Two equal fans, one at each end of a motor shaft, cool a pump by moving air through its case in one direction; at 2,000 pumps that is 4,000 fans a year. Each is carried by a knurled steel bush 20 mm in diameter and 10 mm long, with a waist 18.5 mm across and 2 mm wide at mid-length, and turns at 1,400 rpm in air of 5 to 40 °C. The case is 110 mm wide inside and its floor lies 50 mm below the shaft; a counterweight touches the bush's inner end, a 19 mm washer and an M5 screw head stand 8.6 mm out from its outer end, and a grille 102 mm across lies beyond.

The bush takes the shaft's clamping force, so the fan itself can be plastic. PA6-GF30 is injection moulded round the steel; the knurl carries the torque and the waist keeps the fan from creeping along.

At 92 mm diameter the tips clear the floor by 4 mm and run at π × 0.092 × 1400/60 = 6.7 m/s. Six flat blades, 2 mm thick and pitched at about 42°, stand round a 40 mm cup. Seen along the axis, each is 17 mm wide where the pitch at the cup is 20.9 mm, so no blade hides the next and the mould opens straight along the axis. The blades' edges end in 1 mm lands, and the shut-offs under them lean 3°.

The cup is open outward, with room round the washer and the screw. Seen from outside, the two fans turn opposite ways, so the same part blows in at one end and out at the other.

CAD program (build123d, mm):

```python
"""Fan."""

import math
from build123d import *

WALL, DRAFT = 2.5, 1
INSIDE_R, SHUT_OFF = 1.3, 3  # inside corners of mouldings, and the lean of edges at which the mould's halves shut
FAN_D, FAN_CUP_D, FAN_H, FAN_HUB_D, FAN_HUB_L, BLADES, BLADE_W, BLADE_EDGE, BLADE_LAND = 92, 40, 17, 25, 10, 6, 18, 2, 1
BUSH_D, BUSH_WAIST_D, BUSH_WAIST_W = 20, 18.5, 2
UP = (Align.CENTER, Align.CENTER, Align.MIN)


def lean(height, angle=DRAFT):
    return height * math.tan(math.radians(angle))


def turned(*profile):
    """A solid of revolution about z, from its (radius, z) corners."""
    with BuildPart() as body:
        with BuildSketch(Plane.XZ):
            Polygon(*profile, align=None)
        revolve(axis=Axis.Z)
    return body.part


def round_the_fan(*section):
    """A section drawn out along each blade, from the cup to a leaning end beyond the tips."""
    with BuildPart() as arm:
        with BuildSketch(Plane.YZ.offset(FAN_CUP_D / 2 - 4)):
            Polygon(*section, align=None)
        extrude(amount=FAN_D / 2, dir=(1, 0, 0))
        split(bisect_by=Plane((FAN_D / 2 + WALL, 0, 0), z_dir=(1, 0, lean(1, SHUT_OFF))), keep=Keep.BOTTOM)
        Cylinder(FAN_CUP_D / 2 - 1, FAN_H, align=UP, mode=Mode.SUBTRACT)
    with BuildPart() as arms:
        with PolarLocations(0, BLADES, start_angle=180 / BLADES):
            add(arm.part)
    return arms.part


def blade_side(z):
    return BLADE_W / 2 - lean(z, SHUT_OFF)


def blade_section():
    """The underside, upward, and then the top side; each edge ends in a land."""
    low, high = WALL + BLADE_LAND, FAN_H - BLADE_LAND
    return ((-blade_side(WALL), WALL), (BLADE_EDGE - blade_side(WALL), WALL), (blade_side(high), high),
            (blade_side(FAN_H), FAN_H), (blade_side(FAN_H) - BLADE_EDGE, FAN_H), (-blade_side(low), low))


def under_blades():
    return round_the_fan((blade_side(0), 0), (-blade_side(0), 0), *blade_section()[:3])


def bush_body():
    r, waist, low, high = BUSH_D / 2, BUSH_WAIST_D / 2, (FAN_HUB_L - BUSH_WAIST_W) / 2, (FAN_HUB_L + BUSH_WAIST_W) / 2
    return turned((0, 0), (r, 0), (r, low), (waist, low), (waist, high), (r, high), (r, FAN_HUB_L), (0, FAN_HUB_L))


cup, hub = FAN_CUP_D / 2, FAN_HUB_D / 2
with BuildPart() as pads:  # under each blade the cup is drafted the other way
    Cone(cup + 0.5, cup + 0.5 + lean(FAN_H), FAN_H, align=UP)
    add(under_blades(), mode=Mode.INTERSECT)
with BuildPart() as fan:
    add(turned((0, 0), (cup, 0), (cup - lean(FAN_H), FAN_H), (cup - WALL + lean(FAN_H), FAN_H), (cup - WALL, WALL), (hub + lean(FAN_HUB_L), WALL), (hub, FAN_HUB_L), (0, FAN_HUB_L)))
    fillet(fan.edges().filter_by_position(Axis.Z, WALL, WALL), INSIDE_R)
    add(round_the_fan(*blade_section()))
    Cylinder(FAN_D / 2, FAN_H, align=UP, mode=Mode.INTERSECT)
    add(pads.part)
    add(bush_body(), mode=Mode.SUBTRACT)

result = fan.part
```
